Over the right drive wheel of a floor robot, a hood must keep dust out of the body, hold the wheel's swinging arm in its open saddles and limit its swing to 20°. In mm outward from the midplane, back from the centre and up from the floor, it stands on the chassis at 29 up, fixed at (86.5, 20), (123, 48) and (104, −69); the arm pivots at −44 back and 44 up on a 28 collar near 92.5 out and a 4.6 stub near 116, and its fender rises to 65.5. A 3.5 thick horn at 101.75 out and a striker at 111.5 rise from the arm through the hood, a 5.5 N spring runs from the horn to an anchor at (101.75, 28, 73), a microswitch has two 2 mm holes 6.5 apart, centred at (118.4, −26), and a deck lies at 77.5; 60,000 a year.

The arm's stops, spring anchor and switch all sit on the piece that also caps its pivot, so they keep their places relative to it. It is ABS, injection moulded, with 2.5 mm walls; the core forms the inside and both pivot notches.

The roof's inner face is at 66 mm, 0.5 mm above the fender. Half-round notches close the saddles from above, so no separate caps are needed.

A T-shaped rib under the roof meets the arm at the top of its travel. The horn passes through a slot 5.3 mm wide, whose rear end stops it after 20°. A second slot lets the striker through. Both slots admit a little dust, which I accept.

The spring's hook goes round a post 3.5 × 3 mm. Pulled 4.5 mm above the roof, the post sees 5.5 × 4.5 / 5.25 = 4.7 MPa, and a gusset behind it helps. The post ends 0.3 mm below the deck, so the hook cannot climb off. Two 2.06 mm pegs grip the switch.

The part in CadQuery (millimetres):

```python
"""Right wheel housing."""

from math import atan2, cos, degrees, dist, radians, sin, tan
import cadquery as cq

SIDES = (1, -1)
WALL = 2.5
DRAFT = 0.6
BIG = 2.9  # thread-forming screws
CLEAR = {BIG: 3.2}
DECK_Z = 80
ARM_X = 95
ARM_SEAM = 8.5
ARM_W = 18.2
PIVOT_Y = -44
PIVOT_Z = 44
DROP = 20
COLLAR_D = 28
STUB_D = 4.6
ARM_SCREWS = [(19, -13), (54, 3.5), (18, 14)]
LOBE_R = 4.6
HORN_AT, HORN_R, HORN_T, STRIKER_L = (-8, 29), 3, 3.5, 28.5
WELL, WELL_STEP, WELL_Z, ROOF_Z, ROOF_T = (93.6, 134.5, -62, 41), (115, -37), 29, 66, 2.5
HOUSING_SCREWS = [(86.5, 20), (123, 48), (104, -69)]
ANCHOR_Y = 28
DROP_PEGS = [(s * 3.25, -1.7) for s in SIDES]
LEVER_AT, LEVER, LEVER_FREE, LEVER_SWING, DROP_SWITCH_X = (5.6, 4), (12.8, 0.3, 3.7), 18, 20.5, 118.4

SPRING_X = ARM_X + ARM_SEAM - HORN_T / 2
SPRING_Z = PIVOT_Z + HORN_AT[1]
STRIKE_Y = PIVOT_Y + STRIKER_L * sin(radians(DROP)) + HORN_R  # the back of the striker when the wheel hangs free
LEVER_REACH = DROP_SWITCH_X + LEVER_AT[0] - ARM_X - ARM_W
DROP_SWITCH_AT = (DROP_SWITCH_X, STRIKE_Y + LEVER[1] / 2 + LEVER_AT[1] - LEVER_REACH * tan(radians(LEVER_SWING - LEVER_FREE)))


def lean(height):
    """How far a drafted wall leans over a height."""
    return height * tan(radians(DRAFT))


def oblong(x0, x1, y0, y1, start, end, r=0, by=0, taper=DRAFT):
    """A block with corner radius r, grown all round by so much; its walls lean in from start to end."""
    sketch = cq.Sketch().rect(x1 - x0 + 2 * by, y1 - y0 + 2 * by)
    if r:
        sketch = sketch.vertices().fillet(r + by).reset()
    return (
        cq.Workplane("XY", origin=((x0 + x1) / 2, (y0 + y1) / 2, start))
        .placeSketch(sketch)
        .extrude(end - start, taper=taper)
    )


def well(by, end):
    """The inside of a wheel's well and housing."""
    (x0, x1, y0, y1), (x, y) = WELL, WELL_STEP
    return oblong(x0, x, y0, y1, WELL_Z, end, 2, by).union(oblong((x0 + x) / 2, x1, y, y1, WELL_Z, end, 1, by))


def saddles():
    """The two ribs that carry a wheel arm: x from, x to, half width, diameter of the seat."""
    return [(WELL[0] - 2, WELL[0] - 0.2, COLLAR_D / 2 + 2, COLLAR_D + 0.4), (WELL_STEP[0] + 0.2, WELL_STEP[0] + 2, 4, STUB_D + 0.3)]


# A hood over wheel and arm, with both of the arm's stops
top, swing = ROOF_Z + ROOF_T, radians(DROP)
stop_y = PIVOT_Y + (HORN_AT[0] + HORN_R) / cos(swing) + (top - PIVOT_Z) * tan(swing)
rest_y = PIVOT_Y + ARM_SCREWS[1][0] - 1

housing = well(WALL, top)
for (x, y), (dx, dy) in zip(HOUSING_SCREWS, ((6, 0), (0, -6), (0, 6))):
    housing = housing.union(
        cq.Workplane("XY", origin=(x + dx / 2, y + dy / 2, WELL_Z))
        .slot2D(6 + 8, 8, degrees(atan2(dy, dx)))
        .extrude(WALL)
    )
housing = housing.cut(well(0, ROOF_Z))

# What the chassis' saddles and the arm's trunnions take out of the housing
for x0, x1, half, d in saddles():
    housing = housing.cut(oblong(x0 - 0.8, x1 + 0.8, PIVOT_Y - half - 0.2, PIVOT_Y + half + 0.2, WELL_Z, PIVOT_Z))
    housing = housing.cut(
        cq.Workplane("YZ", origin=(x0 - 0.6, PIVOT_Y, PIVOT_Z)).circle(d / 2).extrude(x1 - x0 + 1.2)
    )

# The stop under the roof ends at the upper edge of the arm
behind, above = ARM_SCREWS[1:]
arm_edge = (
    cq.Workplane("YZ", origin=(WELL[0] - 2, PIVOT_Y + (behind[0] + above[0]) / 2, PIVOT_Z + (behind[1] + above[1]) / 2))
    .slot2D(dist(behind, above) + 2 * LOBE_R, 2 * LOBE_R, degrees(atan2(above[1] - behind[1], above[0] - behind[0])))
    .extrude(ARM_X + ARM_W - WELL[0] + 2)
)
rest_z = PIVOT_Z + 7
cross = oblong(WELL[0] - 0.4, ARM_X + ARM_SEAM, rest_y - 1, rest_y + 1, ROOF_Z, rest_z, by=lean(ROOF_Z - rest_z)).union(
    oblong(ARM_X + 3, ARM_X + 5, rest_y - 12, rest_y + 1, ROOF_Z, rest_z, by=lean(ROOF_Z - rest_z))
)
housing = housing.union(cross.cut(arm_edge))

for x in (SPRING_X - 5.5, SPRING_X + 5.5):
    housing = housing.union(oblong(x - 0.9, x + 0.9, stop_y, ANCHOR_Y + 10, top, top + 4, by=lean(4)))
housing = housing.cut(
    oblong(SPRING_X - HORN_T / 2 - 0.9, SPRING_X + HORN_T / 2 + 0.9, PIVOT_Y + HORN_AT[0] - HORN_R - 0.4, stop_y, ROOF_Z, top, taper=0)
)
housing = housing.cut(
    oblong(ARM_X + ARM_W - HORN_T - 0.9, ARM_X + ARM_W + 0.9, PIVOT_Y - HORN_R - 0.8, STRIKE_Y + 0.2, ROOF_Z, top, taper=0)
)  # for the striker

# A post for the spring's hook, which the deck above keeps on, and two pegs for the wheel-drop switch
post_z = DECK_Z - WALL - 0.3
housing = housing.union(
    oblong(SPRING_X - HORN_T / 2, SPRING_X + HORN_T / 2, ANCHOR_Y, ANCHOR_Y + 3, top, post_z, 0.6, lean(post_z - top))
)
housing = housing.union(
    cq.Workplane("YZ", origin=(SPRING_X - 0.8, 0, 0))
    .polyline([(ANCHOR_Y + 2, top), (ANCHOR_Y + 10, top), (ANCHOR_Y + 4.5, SPRING_Z - 0.6), (ANCHOR_Y + 2, SPRING_Z - 0.6)])
    .close()
    .extrude(1.6)
)
housing = housing.cut(
    oblong(SPRING_X - 0.7, SPRING_X + 0.7, ANCHOR_Y - 0.5, ANCHOR_Y + 0.5, SPRING_Z - 0.6, DECK_Z, taper=0)
)  # room for the wire's end
housing = housing.union(
    cq.Workplane("XY", origin=(*DROP_SWITCH_AT, top))
    .pushPoints([(x, -y) for x, y in DROP_PEGS])
    .circle(2.06 / 2)
    .extrude(4)
)
housing = housing.cut(
    cq.Workplane("XY", origin=(0, 0, WELL_Z)).pushPoints(HOUSING_SCREWS).circle(CLEAR[BIG] / 2).extrude(WALL)
)

result = housing.mirror("YZ")
```
